This part fixes an actuator's rod to the side of a landing leg. The leg is a 16 mm aluminium tube with a 0.8 mm wall and a 2 mm cross hole at the rod's level, on the side away from the rod. The rod ends in a tongue 4 mm thick and 8 mm wide with a 3 mm eye, and that eye must lie 20.5 mm from the tube's axis. The tongue ends 4 mm past the eye, with 1.5 mm chamfers. A shoulder screw joins it to this part: its shoulder is 3 mm thick and 10 mm long, and a locknut sits on its M2 thread. As the leg moves, the rod leans between 4° and 13° to it. In a hard landing the rod pushes down the leg with 105 N, and when a hand pulls the skid outward, with 410 N. The drone is used outdoors in dry weather, and 6,000 of these parts are needed a year.

The push runs along the tube, so the collar must neither slide nor turn. It clamps with one M2.5 screw, and a 2 mm spring pin enters the tube's hole. If the clamp gave no friction at all, the pin would press on the tube wall with 105 / (2 × 0.8) = 66 MPa in a hard landing, and with 410 / (2 × 0.8) = 256 MPa under the pull of a hand. 6061-T6 tube yields in bearing at about 380 MPa, so it can bear both.

The ring is 20 mm outside, 16.05 mm inside and 7 mm high. On one side a 10 mm wide lug reaches out to the eye. A 1 mm slit splits it for the clamp, and a 4.8 mm slot turns its end into a fork for the 4 mm tongue. The slot goes 5 mm behind the eye. When the rod leans 13°, the tongue's corner needs 4 × cos 13° + 2.5 × sin 13° = 4.5 mm, which leaves 0.5 mm.

Half the lug is tapped, which leaves 4.5 mm of thread. I use 7075 aluminium for that short thread and the 2 mm ring wall. Outline and bore are milled from one side, the eye and screw hole on edge.

CAD program (build123d, mm):

```python
"""Collar. Clamps on the leg, and takes the actuator's rod in its fork."""

from build123d import *

M25_CLEAR = 2.7
EDGE = 0.3  # chamfers and lead-ins on machined pieces
TUBE_D = 16
CLAMP_BORE = TUBE_D + 0.05  # slides on the tube until its screw closes it
PIN_D = 2
EYE_D = 3
SLIT = 1
COLLAR_D = 20
COLLAR_H = 7
COLLAR_LUG = 10
COLLAR_BLEND = 3.2
COLLAR_SCREW_AT, EYE_OFFSET, FORK_W, FORK_DEPTH = 12.6, 20.5, 4.8, 5
UP = (Align.CENTER, Align.CENTER, Align.MIN)
DOWN = (Align.CENTER, Align.CENTER, Align.MAX)


def collar_section():
    with BuildSketch() as face:
        Circle(COLLAR_D / 2)
        Rectangle(COLLAR_LUG, EYE_OFFSET + COLLAR_H / 2, align=(Align.CENTER, Align.MIN))
        fillet(face.vertices().filter_by(lambda v: 0 < v.Y < COLLAR_D / 2), COLLAR_BLEND)
    return face.sketch


with BuildPart() as collar:
    extrude(collar_section(), COLLAR_H / 2, both=True)
    with BuildSketch(Plane.YZ):
        with Locations((EYE_OFFSET, 0)):
            Rectangle(COLLAR_H, 2 * COLLAR_H, align=(Align.MIN, Align.CENTER))
            Circle(COLLAR_H / 2, mode=Mode.SUBTRACT)
    extrude(amount=COLLAR_LUG, both=True, mode=Mode.SUBTRACT)
    Hole(CLAMP_BORE / 2)
    chamfer(collar.edges().filter_by(GeomType.CIRCLE).filter_by(lambda e: abs(e.radius - CLAMP_BORE / 2) < 1e-3), EDGE)
    Box(SLIT, EYE_OFFSET, 2 * COLLAR_H, align=(Align.CENTER, Align.MIN, Align.CENTER), mode=Mode.SUBTRACT)
    with Locations((0, EYE_OFFSET - FORK_DEPTH, 0)):
        Box(FORK_W, EYE_OFFSET, 2 * COLLAR_H, align=(Align.CENTER, Align.MIN, Align.CENTER), mode=Mode.SUBTRACT)
    Cylinder(PIN_D / 2, COLLAR_D, rotation=(90, 0, 0), align=UP, mode=Mode.SUBTRACT)
    with Locations(Plane.YZ):
        with Locations((EYE_OFFSET, 0)):
            Hole(EYE_D / 2, COLLAR_LUG)
        with Locations((COLLAR_SCREW_AT, 0)):
            Cylinder(2.5 / 2, COLLAR_LUG, align=DOWN, mode=Mode.SUBTRACT)  # M2.5
            Cylinder(M25_CLEAR / 2, COLLAR_LUG, align=UP, mode=Mode.SUBTRACT)

result = collar.part
```
